Two of these parts carry an incubator's water tank above the cabinet base.

Datum: the base's upper face, at the cabinet's front and centre line.

- The tank's floor, 1.2 mm stainless 304, is 60.6 mm up. It is flat out to 271 mm from the centre line.
- A heater mat and insulation fill the middle, out to 235 mm.
- The base is 1.5 mm sheet on two frame tubes, which lie from 10 mm ahead of the front to 28 mm behind it, and from 522 to 560 mm back.
- Fixed from below by 4.2 mm tapping screws, 255 mm off centre, 90 and 460 mm back.
- Load: 1.15 kN on each, spread along its length.
- Tank at up to 55 °C; little heat may escape this way.
- 6,000 a year.

Only a strip 36 mm wide is free beside the heater, and the base sheet is too thin to carry the tank between the frame tubes. So the part has to be a beam as well as a spacer.

I fold a C from 1.5 mm stainless 304: 60.6 mm high, with 30 mm flanges. Stainless welds to the tank and conducts heat poorly, and a single web leaves one thin path down. At 524 mm long, each end lies over a frame tube by 15 mm.

Over the 494 mm between the tubes, the moment is 1,150 x 494 / 8 = 71,000 N mm. The section modulus is about 3,400 mm³, so the stress is only 21 MPa. Height is fixed by the gap, so thinner sheet would save little and give the screws less thread. Two 3.2 mm pilot holes in the lower flange take them. The part is laser-cut and folded twice.

The part in CadQuery (millimetres):

```python
"""Bearer, drawn as the left one seen from the front.

x = 0 is the bearer's own middle, 255 mm left of the cabinet's centre line; y = 0 is the cabinet's front and z = 0 the base's upper face.
The right one is the same part, turned half round about the vertical.
"""

import cadquery as cq

DEPTH = 550
T, BASE_T = 1.2, 1.5
PILOT = 3.2
CASTOR_H = 105
RAIL = 38
FLOOR = CASTOR_H + RAIL
MID = 572  # height of the middle of chamber and glass door
CHAMBER_H = 681
WATER = 24
JACKET_LOW = -CHAMBER_H / 2 - WATER - 2 * T
BEARER_W = 30
BEARER_Y = 13
BEARER_L = 524
BEARER_H = MID + JACKET_LOW - FLOOR - BASE_T
BEARER_SCREWS = (90, DEPTH - 90)

x = BEARER_W / 2
inside = (
    cq.Workplane("XY", origin=(-x + BASE_T, BEARER_Y, BASE_T))
    .box(BEARER_W - BASE_T, BEARER_L, BEARER_H - 2 * BASE_T, centered=False)
    .edges("|Y and <X")
    .fillet(BASE_T)
)
screws = (
    cq.Workplane("XY")
    .pushPoints([(0, y) for y in BEARER_SCREWS])
    .circle(PILOT / 2)
    .extrude(3, both=True)
)

result = (
    cq.Workplane("XY", origin=(-x, BEARER_Y, 0))
    .box(BEARER_W, BEARER_L, BEARER_H, centered=False)
    .edges("|Y and <X")
    .fillet(2 * BASE_T)
    .cut(inside)
    .cut(screws)
)
```
